- One pad lies under a pouch battery and one over it, in a small flying toy. The lower one fixes the battery to a circuit board; the upper one shields the pouch from a screw head above it.
- Battery: 21 × 17 × 6.5 mm, 4.5 g, edges rounded by 0.6 mm, corners by 1.5 mm.
- Datum: the board's face. The lid above is at 7.55 mm at its lowest.
- The battery may swell by 8%, and that room must stay free.
- Guide columns stand 0.25 mm outside the battery's edges, so nothing may stick out past it.
- Must hold through a 1.5 m drop. Every gram counts.
- 400,000 pads a year.

Height decides this part. The battery leaves 7.55 − 6.5 = 1.05 mm, and 8% swelling takes 0.52 of it, so two pads may use about 0.5 mm. Each is 0.25 mm thick.

Adhesive foam tape does both jobs: it sticks the battery to the board and cushions the soft pouch. The upper pad can keep its outer liner as a skin against the screw head. Its 0.25 mm must then include the liner, as only 1.05 − 0.52 − 0.50 = 0.03 mm is to spare: 0.2 mm tape with a 0.05 mm film liner.

The outline is 18 × 14 mm with 1 mm corners. The battery's flat face is 19.8 × 15.8 mm inside its rounded edges, so a pad has 0.9 mm on each side for hand placement and never reaches the columns. One outline serves above and below.

A steel-rule die cuts it from the roll, and the round corners are less likely to peel than sharp ones.

CAD program (OpenSCAD, mm):

```openscad
// Foam pad.

$fn = 96;

pad_l = 18;
pad_w = 14;
pad_t = 0.25;
pad_r = 1;

module rectangle_rounded(l, w, r) {
    offset(r = r)
        square([l - 2 * r, w - 2 * r], center = true);
}

linear_extrude(height = pad_t)
    rectangle_rounded(pad_l, pad_w, pad_r);
```
